The top of a toy's remote control needs a cap that holds the infrared lamp and lets it look out. Datum: the handset's flat top, with the centre of its outline; z up, y to the back.

- The handset is two shells that meet at y 0. Its top is an oval, 32.8 mm wide and 18.8 mm deep, with 1.5 mm walls.
- The opening, half in each shell, is 18.2 mm wide and runs from y -3.7 to 4.5, with rounded corners.
- Lamp: 5 mm diameter with a 5.8 mm flange, centred at y 0.4. Its base is at z -2, its tip at z 6.6. Two legs leave downward.

The cap must not come off in a child's hands, and the lamp's tip must stay free. Dropped now and then. One per set, 200,000 a year.

Since two shells close round the opening, they can trap the cap with no screw or clip. A neck of 18 x 8 mm passes the opening. Below it, a flange 22 mm wide hooks under the shells at both ends, with 0.15 mm of play on the 1.5 mm wall. It cannot be pulled out without opening the handset.

Outside, the cap is a low dome on an oval of 32 x 18 mm, just inside the handset's edge. It is 4.2 mm high, so the lamp's tip stands 2.4 mm clear and its beam is not cut off. A 5.15 mm hole guides the lamp, and a pocket below gives room for its flange and legs. The lamp has 0.15 mm of play in the hole and no seat, so hot melt in the pocket holds it at its height.

A solid dome would be about 4 mm thick in front of the neck, and a pocket 1 mm lower would leave 3 mm of ABS above it. Beside neck walls of 1 mm that is too much, and the dome would show sink marks. So its underside is hollowed in front of and behind the neck, which leaves 2 mm of ABS, and the pocket goes up to z 2.2, to leave at most 2 mm there too. Round the hollows a rim, about 1.1 mm wide at its narrowest, still stands on the handset. The flange is no deeper than the neck, so these hollows draw straight down. At the neck's two ends the flange is in the way, and the dome stays up to 3.3 mm thick: a slight sink may show there.

ABS survives drops, and with the dome hollowed it moulds cleanly, but for those two ends. Two slides form the undercut neck.

CAD program (CadQuery, mm):

```python
"""Handset cap. Built on the handset's top; the emitter looks out through it."""

import cadquery as cq

WALL = 1.5
DRAFT = 0.7
HANDSET_CAP, CAP_NECK, EMITTER_Y = (16, 9, 4.2), (-3.6, 4.4), 0.4
CAP_WALL = 2  # what the hollows and the pocket leave of the dome, against sink marks


def rounded(length, width, r):
    return cq.Sketch().rect(length, width).vertices().fillet(r)


def cap_pocket():
    return (
        cq.Workplane(origin=(0, EMITTER_Y, -3))
        .placeSketch(rounded(15.6, 6, 2))
        .extrude(HANDSET_CAP[2] - CAP_WALL + 3, taper=DRAFT)
    )


a, b, high = HANDSET_CAP
neck_y, neck_width = sum(CAP_NECK) / 2, CAP_NECK[1] - CAP_NECK[0]

sections = [
    cq.Wire.makeEllipse(
        a * share,
        b * (0.25 + 0.75 * share),
        cq.Vector(0, 0, z * high),
        cq.Vector(0, 0, 1),
        cq.Vector(1, 0, 0),
    )
    for share, z in ((1, 0), (0.93, 0.27), (0.75, 0.6), (0.5, 0.85), (0.24, 1))
]
cap = cq.Workplane(obj=cq.Solid.makeLoft(sections))
core = cap.translate((0, 0, -CAP_WALL))  # the dome's own shape, lowered by its wall

# hollows in front of and behind the neck
for y0, y1 in ((-b, CAP_NECK[0]), (CAP_NECK[1], b)):
    hollow = (
        cq.Workplane(origin=(0, (y0 + y1) / 2, 0))
        .rect(2 * a, y1 - y0)
        .extrude(high, taper=DRAFT)
        .intersect(core)
    )
    cap = cap.cut(hollow)

neck = (
    cq.Workplane(origin=(0, neck_y, -WALL - 0.15))
    .placeSketch(rounded(18, neck_width, 3))
    .extrude(WALL + 0.15)
)
flange = (
    cq.Workplane(origin=(0, neck_y, -WALL - 1.25))
    .placeSketch(rounded(22, neck_width, 3))
    .extrude(1.1)
)
emitter_hole = cq.Workplane(origin=(0, EMITTER_Y, 0)).circle(5.15 / 2).extrude(6)

result = cap.union(neck).union(flange).cut(cap_pocket()).cut(emitter_hole)
```
